Two of these side plates, their middles 31.5 mm apart, form the column of a small robot arm and carry both its shoulder and the foot of the ram that lifts it. From the swivel axis and the table, the shoulder's 5 mm post is at x -7, height 170, and the ram's 5 mm post at x 46, height 122; the 2.5 mm turntable has its top at 45 and slots for 10 mm tabs at x -10 and 10, and nothing may stick out below it. A cross plate joins the pair with 10 x 2.5 upright tabs at x 0, heights 77 and 103, a 2 mm back cover at x -19.5 has slots for 10 mm tabs at heights 90 and 150, and the arm's cover leaves a radius of 14 round the shoulder. The ram pushes with up to 25 N, shared by the pair; make 60,000 a year.

Both posts should sit in one piece, so that the ram's force closes between them inside the plate. The cheek is one profile, laser-cut from 2.5 mm MDF.

The body is a mast with a straight back at x -19.5 and a front edge that slopes in to a 12.5 mm radius round the shoulder. That leaves 1.5 mm to the arm's cover.

The ram's post stands about 33 mm ahead of the mast, on a triangular bracket with an open window: a level bar 7 mm deep, a strut about as wide, and a boss of 8.5 mm radius. With 12.5 N down on each cheek, the strut carries 12.5 / sin 36° = 21 N on 7 x 2.5 mm, or 1.2 MPa.

Post holes are 5.25 mm. The foot's tabs are 2.25 mm long in a 2.5 mm turntable, so they end short of its underside. The back's tabs are 3.5 mm long, to pass the cover and stand 1.5 mm proud.

CAD program (OpenSCAD, mm):

```openscad
// Cheek.

$fn = 96;

T = 2.5;  // fibreboard, bought with its face printed
FOAM = 2;
GRIP = 0.08;  // a slot in fibreboard is this much shorter than its tab, and as much narrower at its waist
SLOT_PLAY = 0.2;  // at its ends a slot passes the thickest board, which only has to crush the waist
PLAY = 0.25;  // between plates that move past each other
TAB = 10;
TAB_R = 1;
PROUD = 1.5;  // a tab beyond a cover
POST_D = 5;
SHIM = 0.5;
POST_HOLE = POST_D + PLAY;
DECK_Z = 39.5;
DECK_TOP = DECK_Z + T;
TURNTABLE_Z = DECK_TOP + SHIM;
COLUMN_Z = TURNTABLE_Z + T;
SHOULDER = [-7, 170];
CHEEK_R = 12.5;
CHEEK_BACK = SHOULDER[0] - CHEEK_R;
CHEEK_KNEE = [20, 70];
CHEEK_TABS = [-10, 10];
BACK_TABS = [90, 150];
WEB_TABS = [77, 103];
BRACKET = [46, 122];
BOSS_R = 8.5;
BRACKET_BAR = 7;
BRACKET_FOOT = 91;
WINDOW_FOOT = 99;
WINDOW_TIP = [43, 119];
LAP = [1, 0];  // the bracket runs this far into the cheek

function polar(centre, radius, angle) = centre + radius * [cos(angle), sin(angle)];

function bearing(a, b) = atan2(b[1] - a[1], b[0] - a[0]);

// Where a line from the point touches the circle.
function touch(point, centre, radius, side) =
    polar(centre, radius, bearing(centre, point) + side * acos(radius / norm(point - centre)));

// Tabs that stand out toward "turn".
module tabs(points, turn, high, width = TAB) {
    r = high > T ? TAB_R : TAB_R / 2;
    for (p = points)
        translate(p) rotate(turn)
            translate([-2 * TAB_R, -width / 2])
                offset(r) offset(delta = -r)
                    square([high + 2 * TAB_R, width]);
}

// Waisted slots for tabs, with their length toward "turn". Their ends grip cut edge on cut edge, whatever the board's thickness.
module slots(points, turn = 0, width = TAB) {
    x = (width - GRIP) / 2;
    end = (T + SLOT_PLAY) / 2;
    waist = (T - GRIP) / 2;
    for (p = points)
        translate(p) rotate(turn)
            polygon([[-x, end], [0, waist], [x, end], [x, -end], [0, -waist], [-x, -end]]);
}

module holes(points, diameter = POST_HOLE) {
    for (p = points)
        translate(p) circle(d = diameter);
}

COVER_TAB = FOAM + PROUD;
CHEEK_NECK = touch(CHEEK_KNEE, SHOULDER, CHEEK_R, 1);

function cheek_front(z) =
    [CHEEK_KNEE[0] + (CHEEK_NECK[0] - CHEEK_KNEE[0]) * (z - CHEEK_KNEE[1]) / (CHEEK_NECK[1] - CHEEK_KNEE[1]), z];

module cheek_blank() {
    polygon([
        [CHEEK_BACK, COLUMN_Z], [CHEEK_KNEE[0], COLUMN_Z], CHEEK_KNEE,
        CHEEK_NECK, SHOULDER, [CHEEK_BACK, SHOULDER[1]]
    ]);
    translate(SHOULDER) circle(CHEEK_R);
}

module bracket() {
    top = BRACKET[1] + BOSS_R;
    foot = cheek_front(BRACKET_FOOT);
    difference() {
        polygon([
            cheek_front(top) - LAP, foot - LAP, foot,
            touch(foot, BRACKET, BOSS_R, 1), BRACKET, [BRACKET[0], top]
        ]);
        polygon([
            cheek_front(top - BRACKET_BAR) - LAP, cheek_front(WINDOW_FOOT) - LAP, cheek_front(WINDOW_FOOT),
            WINDOW_TIP, [BRACKET[0], top - BRACKET_BAR]
        ]);
    }
    translate(BRACKET) circle(BOSS_R);
}

linear_extrude(T)
    difference() {
        union() {
            bracket();
            cheek_blank();
            tabs([for (x = CHEEK_TABS) [x, COLUMN_Z]], -90, T - PLAY);
            tabs([for (z = BACK_TABS) [CHEEK_BACK, z]], 180, COVER_TAB);
        }
        slots([for (z = WEB_TABS) [0, z]], 90);
        holes([SHOULDER, BRACKET]);
    }
```
